Cover the left drive wheel of an indoor robot, and let the cover come off outward for service. Measured from the floor midway between the wheels (x outboard, y rearward, z up), the tyre is 200 mm across and 44 wide, centred at x 240, z 100, and moves 12 mm up and down.

The tower shell has an opening 182 mm wide that ends at z 353, and its skin lies outboard of x 228 there. Below, the skirts end at y ±89.5. A range sensor of 88 × 46 mm looks outboard through the cover, centred at z 278. Two M4 threads in frame tabs face rearward at x 257, y 84, at z 225 and 286. Nothing may reach past x 320 or below z 25. 300 are needed a year, and as many mirror images for the right side.

The cover is a hood open toward the robot, which vacuum forming in 3 mm ABS gives directly. Its side walls spread by about 4 degrees toward the open edge, so it leaves the tool. The body is the same fore and aft, so one tool also forms the right-hand cover; only the screw holes change walls.

It starts at x 228, just inside the shell, and reaches x 302. That leaves 37 mm between the tyre and the inside of the outer wall. The tyre is longer than the cover is wide, so the side walls are cut away inboard of x 267 up to z 172. At that height the tyre, raised by 12 mm, is 160 mm long and passes inside the walls with about 4 mm to spare at each end.

The sensor window has 0.7 mm of play all round. Two 5.5 mm holes in the rear wall take the screws from outside; once these are undone, the cover slides off outward.

The model, in FreeCAD:

```python
"""Left wheel cover, drawn a quarter turn from the brief's axes: outboard is -y, rearward is +x; z is up from the floor."""

import math
import FreeCAD as App
import Part
from FreeCAD import Vector

WALL = 3  # formed ABS
GAP = 0.7  # round panels and sensor noses
COVER_HOLE = 5.5  # for M4: a cover floats 0.75 each way on its tabs until its seams are even
SKIRT_FOOT = 30
COVER_PLAN = [(0, -302, 0), (66, -291, 19), (86.6, -268, 86), (91.3, -200, 86)]  # wheel cover, drawn looking toward -y
COVER_TOP = [(-320, 318), (-252, 351), (-180, 356)]
COVER_SEAT, COVER_SCREW_X, COVER_SCREW_Z = 228, 257, (225, 286)  # it ends just inside the shells; two screws in its back wall free it, and it slides off outward
COVER_NOTCH = (2 * 267, 2 * 172, 5)  # lets the tyre through, about the floor's centre
SIDE_WINDOW = (88, 46, 3)
SIDE_Z = 278


def way(heading):
    return Vector(math.cos(math.radians(heading)), math.sin(math.radians(heading)), 0)


def block(x, y, z):
    """A box between two values on each axis."""
    return Part.makeBox(x[1] - x[0], y[1] - y[0], z[1] - z[0], Vector(x[0], y[0], z[0]))


def holes(places, d, depth=12):
    """Holes under those screws."""
    return [Part.makeCylinder(d / 2, depth + 1, point + normal, normal * -1) for point, normal in places]


def pad(x, y, z, corner, along):
    """A block with its four edges along that direction rounded."""
    box = block(x, y, z)
    edges = [e for e in box.Edges if abs(e.tangentAt(e.FirstParameter).dot(along)) > 0.99]
    return box.makeFillet(corner, edges)


def grown(size, by):
    return size[0] + 2 * by, size[1] + 2 * by, size[2] + by


def plan_curves(keys, z, inset=0):
    """The curves through half a plan and its mirror image."""
    half = [(Vector(x, y, z) + way(a + 90) * inset, a) for x, y, a in keys]
    other = [(Vector(-p.x, p.y, z), -a) for p, a in half[::-1]]
    run = other[:-1] + half
    curves = []
    for (p, a), (q, b) in zip(run, run[1:]):
        pull = (q - p).Length / 3 / math.cos(math.radians(b - a) / 4) ** 2
        curve = Part.BezierCurve()
        curve.setPoles([p, p + way(a) * pull, q - way(b) * pull, q])
        curves.append(curve.toShape())
    return curves


def closed(curves, past):
    """Runs both ends on by past, and joins them."""
    first, last = curves[0], curves[-1]
    start, end = first.valueAt(first.FirstParameter), last.valueAt(last.LastParameter)
    corners = [
        end,
        end + last.tangentAt(last.LastParameter) * past,
        start - first.tangentAt(first.FirstParameter) * past,
        start,
    ]
    return Part.Wire(curves + [Part.makeLine(p, q) for p, q in zip(corners, corners[1:])])


def lofted(keys, heights, inset, past):
    return Part.makeLoft([closed(plan_curves(keys, z, inset), past) for z in heights], True, True)


def roofed(walls, line, knee, edge, inset):
    """Cuts walls off under a roof line (y, z) and rounds the edge."""
    front, bend, rear = [Vector(-400, y, z) for y, z in line]
    n1 = Vector(0, front.z - bend.z, bend.y - front.y).normalize()
    n2 = Vector(0, bend.z - rear.z, rear.y - bend.y).normalize()
    centre = bend - (n1 + n2) * (knee / (1 + n1.dot(n2)))
    radius = knee - inset
    middle = centre + (n1 + n2).normalize() * radius
    front, rear = front - n1 * inset, rear - n2 * inset
    p, q = centre + n1 * radius, centre + n2 * radius
    side = Part.Wire([
        Part.makeLine(front, p),
        Part.Arc(p, middle, q).toShape(),
        Part.makeLine(q, rear),
        Part.makeLine(rear, Vector(-400, rear.y, -50)),
        Part.makeLine(Vector(-400, rear.y, -50), Vector(-400, front.y, -50)),
        Part.makeLine(Vector(-400, front.y, -50), front),
    ])
    room = Part.Face(side).extrude(Vector(800, 0, 0))
    body = room.common(walls).Solids[0]
    # the lines across the roof, the back edge among them, are centred on x = 0
    rim = [e for e in body.Edges if e.BoundBox.ZMin > 300 and abs(e.CenterOfMass.x) > 1]
    return body.makeFillet(edge - inset, rim)


def cover_body(inset):
    return roofed(lofted(COVER_PLAN, (10, 400), inset, 3), COVER_TOP, 20, 10, inset)


def on_skin(body, start, toward):
    """The place of a screw on that body, where a line from outside meets it."""
    inside = Part.makeLine(start, start + toward * 600).common(body)
    point = min((v.Point for v in inside.Vertexes), key=lambda p: (p - start).Length)
    face = min(body.Faces, key=lambda f: f.distToShape(Part.Vertex(point))[0])
    normal = face.normalAt(*face.Surface.parameter(point))
    return point, normal * -1 if normal.dot(toward) > 0 else normal


outer = cover_body(0)
COVER_HOLES = [on_skin(outer, Vector(600, -COVER_SCREW_X, z), Vector(-1, 0, 0)) for z in COVER_SCREW_Z]  # of the left cover
ALL = (-500, 500)

cover = outer.common(block(ALL, (-500, -COVER_SEAT), (SKIRT_FOOT, 500)))
cover = cover.cut(cover_body(WALL))

width, height, corner = COVER_NOTCH
cover = cover.cut(pad((-200, 200), (-width / 2, width / 2), (-height / 2, height / 2), corner, Vector(1, 0, 0)))

width, height, corner = grown(SIDE_WINDOW, GAP)
cover = cover.cut(pad((-width / 2, width / 2), (-400, -250), (SIDE_Z - height / 2, SIDE_Z + height / 2), corner, Vector(0, 1, 0)))

for hole in holes(COVER_HOLES, COVER_HOLE):
    cover = cover.cut(hole)

result = cover
Part.show(result)
```
